- Holds one landing leg of a cargo drone on its arm.
- Datum: the point where the axes of leg and arm cross.
- Arm: 50 mm aluminium tube, 3 mm wall; the part is slid on from its end and stays for good.
- Leg: 35 mm aluminium tube, 3 mm wall, at 72.95° to the arm and leaning toward the arm's outer end. Seen along the arm, it hangs 17.9° off plumb, to the left at two corners and to the right at the other two. It starts 38 mm from the datum and must come out with hand tools.
- Room on the arm: a soft ring 46 mm inboard; free for 150 mm outboard.
- Hard landing: 4.2 kN along the leg toward the arm, with 2.7 kN across it.
- Both tubes may be drilled, but holes in the arm belong on its sides, away from the stretched faces.
- Left and right corners should share one part.
- 240 a year, for outdoor use.

One joint is permanent and the other must open, so the two bores differ. The arm's is closed, 50.3 mm wide and 91 mm long, for bonding; a rivet on each side backs up the bond. The leg's socket is slit and pinched by two M4 screws.

The leg's 4.2 kN doesn't rely on that pinch: the tube stands on a solid floor 38 mm from the datum. The socket is 47 mm deep and takes the cross load along its length.

A full block joins barrel and socket on the side to which the leg leans. Inboard of it the barrel runs on as a plain ring of 56 mm diameter, which lengthens the bond for little mass.

The odd angle lies wholly in this part, so both tubes stay straight. The rivets sit symmetrically, and one part fits every corner when rolled round the arm, 17.9° one way or the other. The rivets then lie 17.9° off the arm's sides, where its bending stress is 31% of the peak (sin 17.9°), still well away from the stretched faces. It is milled from 6061-T6; 240 a year don't call for a casting.

The part in build123d (millimetres):

```python
"""Leg clamp. The origin is the datum, and x runs outward along the arm. Drawn upside down: the leg's socket points up."""

from math import acos, cos, degrees, radians, sin, sqrt, tan
from build123d import *

X, Y, Z = Vector(1, 0, 0), Vector(0, 1, 0), Vector(0, 0, 1)
ABOVE = (Align.CENTER, Align.CENTER, Align.MIN)
BELOW = (Align.CENTER, Align.CENTER, Align.MAX)
BOTH = (1, -1)
CLEAR = {3: 3.4, 4: 4.5, 5: 5.5, 6: 6.6, 8: 9}
tube_fit, closed_fit = 0.2, 0.3  # a slit socket and a closed one, over drawn tube that is true to 0.1
lead_in = 0.6
land = 0.5  # a flat that stands proud of a barrel
blend, small_blend = 6.5, 4.5  # inside corners
slit = 1.5
small_saw = 50
ear_w = 16
spot_d, spot_depth = 10.5, 0.5
rivet_hole = 4.9
arm_d = 50
leg_lean = 24.5
upper_d = 35
upper_start = 38
lower_d = 40
lower_start = 327
sleeve_at = 310
rung_d = 30
skid_d = 30
frame_d = 20
leg_clamp_angle = degrees(acos(sin(radians(leg_lean)) / sqrt(2)))
tee_wall, tee_ear, tee_screw, tee_slit, tee_saw_in = 3, 11.5, 6.5, 19.5, 8
tees = {
    "leg clamp": dict(main=arm_d, ends=(-46, 45), block=-12, branch=upper_d, angle=leg_clamp_angle, shoulder=41, floor=upper_start, mouth=85, ear=0, pinch=(8, 20), cross=BOTH),
    "leg sleeve": dict(main=upper_d, ends=(sleeve_at - lower_start, 37), block=0, branch=frame_d, angle=90 - leg_lean, shoulder=35, floor=27, mouth=74, ear=0, pinch=(8, 20), cross=(-1,), tie=43),
    "frame tee": dict(main=frame_d, ends=(-15, 15), block=-15, branch=frame_d, angle=90, shoulder=13.5, floor=13, mouth=42, ear=90, pinch=(8,), cross=()),
    "rung tee": dict(main=lower_d, ends=(-22, 22), block=-22, branch=rung_d, angle=90, shoulder=23.5, floor=23, mouth=60, ear=270, pinch=(9,), cross=(-1,), barrel_ear=True),
    "skid tee": dict(main=skid_d, ends=(-23.5, 23.5), block=-23.5, branch=lower_d, angle=90, shoulder=18.5, floor=18, mouth=62, ear=0, pinch=(8, 20), cross=(-1,)),
}


def seat(at, out=Z):
    """A place on a face, with its z pointing out of the material."""
    return Location(Plane(origin=at, z_dir=out))


def polar(r, angle):
    return r * cos(radians(angle)), r * sin(radians(angle))


def bore(places, d, depth, lead=0):
    with Locations(*places):
        Cylinder(d / 2, depth, align=BELOW, mode=Mode.SUBTRACT)
        if lead:
            Cone(d / 2 - lead, d / 2 + lead, 2 * lead, align=BELOW, mode=Mode.SUBTRACT)


def spot_faced(places, d, depth):
    """Holes through a round wall, each with a flat for the head."""
    with Locations(*places):
        Cylinder(spot_d / 2, 6, align=ABOVE, mode=Mode.SUBTRACT)
    bore(places, d, depth)


def saw_cut(plane, start, end, saw_d):
    """The slit that a saw leaves as its centre runs from start to end in the plane."""
    a, b = Vector(start), Vector(end)
    with BuildSketch(plane) as cut:
        SlotCenterPoint((a + b) / 2, b, saw_d)
    extrude(cut.sketch, amount=slit / 2, both=True, mode=Mode.SUBTRACT)


def outline(corners, plane=Plane.XY):
    """A polygon of corners (x, y) or (x, y, radius)."""
    if sum(a[0] * b[1] - a[1] * b[0] for a, b in zip(corners, [*corners[1:], corners[0]])) < 0:
        corners = corners[::-1]
    points, arcs = [Vector(c[0], c[1]) for c in corners], []
    for k, (p, corner) in enumerate(zip(points, corners)):
        back, on = (points[k - 1] - p).normalized(), (points[(k + 1) % len(points)] - p).normalized()
        if len(corner) == 2:
            arcs.append([p])
        else:
            half, r = acos(back.dot(on)) / 2, corner[2]
            arcs.append([p + back * r / tan(half), p + (back + on).normalized() * (r / sin(half) - r), p + on * r / tan(half)])
            if k and corner[2:] == corners[k - 1][2:] and (arcs[-1][0] - arcs[-2][-1]).length < 1e-6:
                arcs[-2:] = [[arcs[-2][0], arcs[-1][0], arcs[-1][-1]]]
    edges = []
    for arc, after in zip(arcs, arcs[1:] + arcs[:1]):
        if len(arc) == 3:
            edges.append(Edge.make_three_point_arc(*arc))
        if (after[0] - arc[-1]).length > 1e-6:
            edges.append(Edge.make_line(arc[-1], after[0]))
    with BuildSketch(plane) as sketch:
        add(Face(Wire(edges)))
    return sketch.sketch


def lobe(centre, r, *normals):
    """Corners that wrap an outline round a circle, between straight flanks that face the given ways."""
    corners = [(*polar(r / cos(radians(b - a) / 2), (a + b) / 2), r) for a, b in zip(normals, normals[1:])]
    return [(centre[0] + x, centre[1] + y, *radius) for x, y, *radius in (polar(r, normals[0]), *corners, polar(r, normals[-1]))]


def mirrored(half):
    """Corners on the +x side, followed by their images."""
    return half + [(-c[0], *c[1:]) for c in reversed(half)]


def barrel(plane, r, tabs=(), corner=blend):
    """A circle with tabs (width, reach, direction), blended into it."""
    with BuildSketch(plane) as sketch:
        with Locations(Rot(0, 0, 75)):
            Circle(r)
        for width, reach, angle in tabs:
            Rectangle(reach, width, rotation=angle, align=(Align.MIN, Align.CENTER))
        roots = [Vector(sqrt(r * r - w * w / 4), s * w / 2).rotate(Axis.Z, a) for w, _, a in tabs for s in BOTH]
        if roots:
            fillet([v for v in sketch.vertices() if any((Vector(v) - p).length < 1e-3 for p in roots)], corner)
    return sketch.sketch


def across(x):
    return Plane.YZ.offset(x)


def pinch_holes(places, m):
    """Clear as far as the slit, tapped beyond it."""
    bore(places, m, ear_w)
    bore(places, CLEAR[m], ear_w / 2)


def socket_frame(sizes):
    """z runs out of a tee's socket, x toward its ear."""
    return Rot(0, 90 - sizes["angle"], 0) * Rot(0, 0, sizes["ear"])


def tee_pinch(sizes):
    reach = sizes["branch"] / 2 + tee_wall + tee_screw
    places = [socket_frame(sizes) * seat((reach, -ear_w / 2, sizes["mouth"] - back), -Y) for back in sizes["pinch"]]
    if sizes.get("barrel_ear"):
        places.append(seat((0, sizes["main"] / 2 + tee_wall + tee_screw + 2, ear_w / 2)))
    return places


def tee_cross(sizes):
    return [seat((0, s * (sizes["main"] / 2 + tee_wall - spot_depth), 0), Y * s) for s in sizes["cross"]]


def tee_tie(sizes):
    """Where the head and the nut of a bolt through the socket lie."""
    return [socket_frame(sizes) * seat((0, s * (sizes["branch"] / 2 + tee_wall - spot_depth), sizes["tie"]), Y * s) for s in (-1, 1)]


def tee_bore(sizes):
    return sizes["main"] + (tube_fit if sizes.get("barrel_ear") else closed_fit)


def tee_slits(sizes):
    """Each slit's plane, and the way of the saw's centre in it."""
    reach, frame = sizes["branch"] / 2 + tee_wall + tee_slit, socket_frame(sizes)
    cuts = [(Plane(frame * Location(Plane.XZ)), (reach, sizes["mouth"] + small_saw), (reach, sizes["mouth"] - max(sizes["pinch"][-1] - 4, tee_saw_in)))]
    if sizes.get("barrel_ear"):
        cuts.append((Plane.XY, *[(x + s * small_saw, sizes["main"] / 2 + tee_wall + tee_slit + 1) for x, s in zip(sizes["ends"], (-1, 1))]))
    return cuts


sizes = tees["leg clamp"]

(start, end), r, socket_r = sizes["ends"], sizes["main"] / 2 + tee_wall, sizes["branch"] / 2 + tee_wall
frame, w, high = socket_frame(sizes), socket_r + land, sizes["mouth"]
shoulder = Plane(frame).offset(sizes["shoulder"])
if sizes.get("barrel_ear"):
    reach = r + tee_ear + 2
    section = outline([(r, -r, 10), (r, -ear_w / 2, small_blend), (reach, -ear_w / 2), (reach, ear_w / 2), (r, ear_w / 2, small_blend), (r, high), (-r, high), (-r, -r, 16)], across(start))
elif w > r:
    flank = (w * cos(radians(20)) - r) / sin(radians(20)) if w > r + 1 else None
    section = outline([*lobe((0, 0), r, 200, 270, 340), (w, flank), (w, high), (-w, high), (-w, flank)] if flank else mirrored([(w, -w, w), (w, high)]), across(start))
else:
    section = barrel(across(sizes["block"]), r, [(2 * w, high, 90)])
with BuildPart() as part:
    extrude(section, amount=end - sizes["block"])
    split(bisect_by=shoulder, keep=Keep.BOTTOM)
    if sizes["block"] > start:
        extrude(barrel(across(start), r), amount=sizes["block"] - start)
    extrude(barrel(shoulder, socket_r, [(ear_w, socket_r + tee_ear, 0)], small_blend), amount=sizes["mouth"] - sizes["shoulder"])
    if sizes["ear"]:
        wall, under, tip = max(w, r), sizes["shoulder"], socket_r + tee_ear
        gusset = [(wall - 1, under - 6), (wall, under - 6), (wall, under, small_blend), (tip, under), (tip, under + 1), (wall - 1, under + 1)]
        extrude(outline(gusset, Plane(frame * Location(Plane.XZ))), amount=ear_w / 2, both=True)
    bore([seat((end, 0, 0), X), seat((start, 0, 0), -X)], tee_bore(sizes), end - start, lead_in)
    bore([frame * Pos(0, 0, sizes["mouth"])], sizes["branch"] + tube_fit, sizes["mouth"] - sizes["floor"], lead_in)
    if "tie" in sizes:
        spot_faced(tee_cross(sizes) + tee_tie(sizes), CLEAR[5], tee_wall + 1)
    elif sizes["cross"]:
        spot_faced(tee_cross(sizes), rivet_hole, tee_wall + 1)
    pinch_holes(tee_pinch(sizes), 4)
    for cut in tee_slits(sizes):
        saw_cut(*cut, small_saw)

result = part.part
```
